At a robot's wrist, this part carries one side of the hand's pitch axis and the actuator that drives it by chain. From that axis (x along it, z toward the elbow), the forearm drive's output faces down at z = 143, with a 20 mm pilot and six M4 threads on a 32 circle; a 25 x 37 x 7 bearing sits at x = 32 to 39; and the actuator lies at z = 88, its 54 mm square flange against x = 32 from the inside, with a 40 mm pilot and M3 clearance holes on a 44 mm square. The chain runs from x = 41.3 outward, pulls 537 N at peak, and needs its centres shifted by -0.5 to +2 mm. A cheek plate for the far bearing bolts on at x = -32 with three M4 screws, and covers need M3 threads at x = 36, y = ±27, z = 78. Four are needed a year.

The chain leaves 1.3 mm above an outer face at x = 40, so no screw head can lie there. The actuator's screws therefore come from inside, into nuts sunk 5 mm deep in the 8 mm leg. Screw holes and the 40.2 mm pilot hole are 2.5 mm longer than round, and the pockets are slots 5.7 mm wide: the actuator slides to tension the chain, and the nuts can't turn.

The piece is an L, milled from solid 6061-T6 in five set-ups on a three-axis mill: from both faces of the leg, from the top, and from both edges for the covers' threads. The far side stays open for the cheek, so the actuator and the hand's joint can go in sideways.

The chain pulls outside the bearings, so the near one carries 537 x 81.1 / 71 = 613 N. Its seat is 36.99 mm, 0.01 tight and 7 deep, against a 1 mm lip. The leg is 54 mm wide at the actuator, as wide as its flange, and narrows to 42 at the top.

CAD program (build123d, mm):

```python
"""Wrist fork."""

import math
from types import SimpleNamespace as Sizes
from build123d import *

FOREARM = 270
SIDES = {1: "left", -1: "right"}
SMALL = dict(case_m=3, out_m=4, bearing=(17, 26, 5), bore=13, tube=12, stator=50, rim=1.6, coil=4, air=35, rotor=26,
             brake=(46, 12), board=6.5, cap=(4, 1.5), spigot=30, posts=40, lead=20.5, rear_n=6, tail=(15, 21, 4))
DRIVE = {
    17: Sizes(**SMALL, od=62, gear=27, flange=12, out=42, case_pcd=56, case_n=8, out_pcd=32, out_n=6, pilot=20, stack=8, rear_pcd=56, rear_m=3, ratio=120),
    20: Sizes(**SMALL, od=70, gear=40, flange=32, out=50, case_pcd=62, case_n=12, out_pcd=38, out_n=8, pilot=24, stack=14, rear_pcd=61, rear_m=4, ratio=160),
    40: Sizes(od=126, gear=52, flange=20, out=100, case_pcd=117, case_m=5, case_n=8, out_pcd=76, out_m=6, out_n=8, pilot=48, bearing=(25, 37, 7), bore=19,
              tube=18, stator=100, stack=15, rim=2.5, coil=6, air=75, rotor=62, brake=(90, 18), board=7, cap=(5, 2), spigot=46, posts=76, lead=34,
              rear_pcd=114, rear_m=5, rear_n=8, tail=(20, 27, 4), ratio=160)}
TAIL = Sizes(spigot=7.5, relief=0.4, lip=0.9, collar=0.8, ring=2.2, seat=10, press=0.025)  # the cable tube, its rear bearing and the joint encoder
for d in DRIVE.values():
    d.z_bearing = -d.gear - d.bearing[2]
    d.z_stack = d.z_bearing - 1 - d.coil
    d.z_brake = d.z_stack - d.stack - d.coil - 1
    d.z_board = d.z_brake - d.brake[1]
    d.z_cap = d.z_board - d.board
    d.length = sum(d.cap) - d.z_cap
    d.hub = d.bearing[0] + 2.6
    d.z_floor = d.z_cap - d.bearing[2] - 0.2
    d.z_tail = d.z_floor - TAIL.relief - TAIL.lip - d.tail[2]
    d.z_end = d.z_tail - TAIL.collar - TAIL.ring
RACE = 0.01
LEAD_IN = 0.5
ACTUATOR = Sizes(out=30, pilot=40, nose=9, flange=6, square=54, holes=44, body=48, length=60, pcd=19, spigot=12, bore=10, socket=54, flat=22.8)  # neck and wrists
ELBOW_HALF = 21
FOREARM_TOP = -53
LIGHT_T = 8
FORK_X = (32, 40)
FORK_R = 24
WRIST_BEARING = (25, 37, 7)
CHAIN = Sizes(pitch=8, links=38, roller=5, inner=3, width=8.6, plate=7.1)  # ISO 606 05B-1, greased; it drives the wrist's pitch
SPROCKET = Sizes(teeth=16, d=41, tooth=2.8, hub=28, length=6)
CHAIN_SPAN, TAKE_UP = (CHAIN.links - SPROCKET.teeth) * CHAIN.pitch / 2, (-0.5, 2)  # the actuator slides in to close the chain, and out to tension it
NUT_POCKET = Sizes(w=5.7, length=8, deep=5)
CLEAR = {2.5: 2.9, 3: 3.4, 4: 4.5, 5: 5.5, 6: 6.6, 8: 9}
PITCH = {2.5: 0.45, 3: 0.5, 4: 0.7, 5: 0.8, 6: 1, 8: 1.25, 10: 1.5, 22: 1.5}
TAP_DRILL = {2.5: 2.05, 3: 2.5, 4: 3.3, 5: 4.2, 6: 5, 8: 6.8, 10: 8.5}
PLANES = {"x": Plane.YZ, "y": Plane((0, 0, 0), (1, 0, 0), (0, -1, 0)), "z": Plane.XY}
AXES = {"x": Vector(1, 0, 0), "y": Vector(0, 1, 0), "z": Vector(0, 0, 1)}
ADD = Mode.ADD
CUT = Mode.SUBTRACT
DOWN = (Align.CENTER, Align.CENTER, Align.MAX)


def outline(corners, inset=0.0):
    """A face from corners (u, v) or (u, v, radius), drawn `inset` further in."""
    points = [Vector(c[0], c[1]) for c in corners]
    turn = math.copysign(1, sum(a.cross(b).Z for a, b in zip(points, points[1:] + points[:1])))
    arcs = []
    for k, corner in enumerate(corners):
        before, after = (points[k] - points[k - 1]).normalized(), (points[(k + 1) % len(points)] - points[k]).normalized()
        half, side = math.radians(before.get_angle(after)) / 2, math.copysign(1, before.cross(after).Z)
        toward = (after - before).normalized()
        tip = points[k] + toward * (side * turn * inset / math.cos(half))
        r = max(corner[2] - side * turn * inset, 0.5) if len(corner) > 2 and corner[2] else 0
        arcs.append((tip - before * r * math.tan(half), tip + toward * r * (1 / math.cos(half) - 1), tip + after * r * math.tan(half)))
    edges = []
    for (start, middle, end), following in zip(arcs, arcs[1:] + arcs[:1]):
        if (end - start).length > 1e-6:
            edges.append(Edge.make_three_point_arc(start, middle, end))
        if (following[0] - end).length > 1e-6:
            edges.append(Edge.make_line(end, following[0]))
    return Face(Wire(edges))


def rect(u0, u1, v0, v1, r=0):
    return [(u0, v0, r), (u1, v0, r), (u1, v1, r), (u0, v1, r)]


def both_sides(half):
    """Corners of the right half, and their mirror image."""
    return half + [(-c[0], *c[1:]) for c in reversed(half) if c[0]]


def section(corners, axis, at, inset=0.0):
    """That outline across x (in y, z), y (in x, z) or z (in x, y)."""
    return Pos(AXES[axis] * at) * (PLANES[axis] * outline(corners, inset))


def prism(corners, axis, start, end, mode=ADD, inset=0.0):
    extrude(section(corners, axis, start, inset), amount=abs(end - start), dir=AXES[axis] * math.copysign(1, end - start), mode=mode)


def block(x0, x1, y0, y1, z0, z1, mode=ADD, r=0):
    prism(rect(x0, x1, y0, y1, r), "z", z0, z1, mode)


def at(point, way=(0, 0, 1), across=None):
    """A place whose z points along `way`, and its x `across`."""
    return Location(Plane(point, x_dir=across, z_dir=way))


def circle_of(pcd, count, z=0.0, start=None, place=Location()):
    """Places on a bolt circle, half a step off the x axis unless `start` is given."""
    first = 180 / count if start is None else start
    return [place * Rot(0, 0, first + 360 * k / count) * Pos(pcd / 2, 0, z) for k in range(count)]


def corners_of(half_x, half_y, z=0.0, place=Location()):
    return [place * Pos(u * half_x, v * half_y, z) for u in (1, -1) for v in (1, -1)]


def drill(places, d, depth):
    """Holes from each place along its -z."""
    with Locations(*places):
        Cylinder(d / 2, depth, align=DOWN, mode=CUT)


def tap(places, m, depth):
    """Blind threads, drilled three pitches deeper."""
    drill(places, m, depth)
    drill(places, TAP_DRILL[m], depth + 3 * PITCH[m])


X, Y, Z = AXES.values()
FOREARM_DRIVE = at((0, 0, FOREARM_TOP - DRIVE[17].length), -Z, Y)
FORK_TOP = FOREARM + FOREARM_DRIVE.position.Z


def out_screws(size, place=Location(), z=0.0):
    return circle_of(DRIVE[size].out_pcd, DRIVE[size].out_n, z, place=place)


def output_seat(size, place, t):
    """Register and screw holes for a reducer's output, in a wall t thick."""
    drill([place * Pos(0, 0, t)], DRIVE[size].pilot, t)
    drill(out_screws(size, place, t), CLEAR[DRIVE[size].out_m], t)


def bearing_seat(sizes, place, t):
    """A press fit with a lead-in and a shoulder, in a wall t thick."""
    r = (sizes[1] - RACE) / 2
    drill([place], 2 * r, sizes[2])
    drill([place], sizes[1] - 4, t)
    with Locations(place):
        Cone(r, r + LEAD_IN, LEAD_IN, align=DOWN, mode=CUT)


def on_ends(front, rear, spots):
    """Places on a front and a rear face, looking outward."""
    return {side: [at((x, y, z), Y * side) for x, z in spots] for side, y in ((-1, front), (1, rear))}


WRIST_POSTS = on_ends(-ACTUATOR.square / 2, ACTUATOR.square / 2, [(side * sum(FORK_X) / 2, 78) for side in SIDES])


def both(posts):
    return posts[1] + posts[-1]


def fork_outline():
    half = ACTUATOR.square / 2
    return both_sides([(FORK_R, -FORK_R, FORK_R), (half, 56), (half, CHAIN_SPAN + half + 2, 10), (ELBOW_HALF, FORK_TOP - LIGHT_T - 3, 12), (ELBOW_HALF, FORK_TOP)])


def fork_screws(x):
    return [at((-x, y, FORK_TOP - LIGHT_T / 2), -X) for y in (-13, 0, 13)]


def take_up_middle(x):
    """The pitch actuator's axis, half way along its slots."""
    return at((x, 0, CHAIN_SPAN + sum(TAKE_UP) / 2), X, Y)


def take_up_screws(x):
    return corners_of(ACTUATOR.holes / 2, ACTUATOR.holes / 2, place=take_up_middle(x))


def take_up_slot(w, length):
    """Corners of a slot in which something of that size slides through the whole take-up."""
    half = (length + TAKE_UP[1] - TAKE_UP[0]) / 2
    return rect(-w / 2, w / 2, -half, half, w / 2)


def nut_pockets():
    """The nuts lie sunk under the chain, and can't turn."""
    return [place * outline(take_up_slot(NUT_POCKET.w, NUT_POCKET.length)) for place in take_up_screws(FORK_X[1])]


with BuildPart() as fork:
    prism(fork_outline(), "x", *FORK_X)
    block(-FORK_X[0], FORK_X[1], -ELBOW_HALF, ELBOW_HALF, FORK_TOP - LIGHT_T, FORK_TOP)
    output_seat(17, at((0, 0, FORK_TOP), -Z, Y), LIGHT_T)
    for places, d in (([take_up_middle(FORK_X[1])], ACTUATOR.pilot + 0.2), (take_up_screws(FORK_X[1]), CLEAR[3])):  # the actuator slides, to tension the chain
        extrude([place * outline(take_up_slot(d, d)) for place in places], amount=LIGHT_T, dir=-X, mode=CUT)
    extrude(nut_pockets(), amount=NUT_POCKET.deep, dir=-X, mode=CUT)
    bearing_seat(WRIST_BEARING, at((FORK_X[0], 0, 0), -X), LIGHT_T)
    tap(both(WRIST_POSTS)[::2], 3, 6)
    tap(fork_screws(FORK_X[0]), 4, 9)

result = fork.part
```
